Two aluminium blocks meet at an upright joint that is screwed together only near the top; this part keeps the bottom edge shut when someone tugs a cable. It lies in a recess in their underside, at least 64 mm wide and 3.8 mm high, which reaches 10 mm from the joint into one block and 13.8 mm into the other, with corner radii of up to 3.2 mm. M4 threads wait in the recess at 0 and ±24 mm across, 4 mm from the joint in the first block and 7 mm in the second. The tug pulls the blocks apart with 300 N. Nothing may hang below the underside. It gets coolant mist, and 800 are needed a year.

This is a strap in tension, and a lightly loaded one: between the countersinks at least 122 mm² of section remains, so 300 N makes 2.5 MPa. Aluminium 6061-T6, milled and anodised, is ample and matches the blocks against corrosion.

The strap is 62 x 22.5 x 3.5 mm, which leaves 0.3 mm below it in the recess. Heads must not protrude, so all six holes are countersunk to 9 mm for M4 screws.

The countersinks do more than hide the heads. The threads lie 11 mm apart across the joint, and I set the two rows of countersinks at 10.9 mm. As the screws go down, their cones draw the two blocks together before the strap is tight. Plain clearance holes would hold the joint only as closed as they found it. The 3 mm corners clear the recess's radii.

CAD program (build123d, mm):

```python
"""Cleat."""

from collections import namedtuple
from build123d import *

Thread = namedtuple("Thread", "d pitch core clear")
M4 = Thread(4, 0.7, 3.3, 4.5)
CLEAT_W, CLEAT_T, CLEAT_BACK, CLEAT_FRONT, CLEAT_R = 62, 3.5, 13, 9.5, 3
CLEAT_XS, MODULE_ROW_Y, FLAT_ROW_Y = (-24, 0, 24), -7, 4
CLEAT_DRAW = 0.1  # the countersinks lie so much closer than the threads, so the heads draw the foot tight
CLEAT_SINK_D = 9
TO_FLOOR = (180, 0, 0)
CLEAT_HOLES = [(x, y) for y in (MODULE_ROW_Y + CLEAT_DRAW / 2, FLAT_ROW_Y - CLEAT_DRAW / 2) for x in CLEAT_XS]


def spots(points, z, turn=(0, 0, 0)):
    return [Location((x, y, z), turn) for x, y in points]


with BuildPart() as cleat:
    with BuildSketch():
        with Locations((0, (CLEAT_FRONT - CLEAT_BACK) / 2)):
            RectangleRounded(CLEAT_W, CLEAT_FRONT + CLEAT_BACK, CLEAT_R)
    extrude(amount=CLEAT_T)
    with Locations(*spots(CLEAT_HOLES, 0, TO_FLOOR)):
        CounterSinkHole(M4.clear / 2, CLEAT_SINK_D / 2, CLEAT_T, 90)

result = cleat.part
```
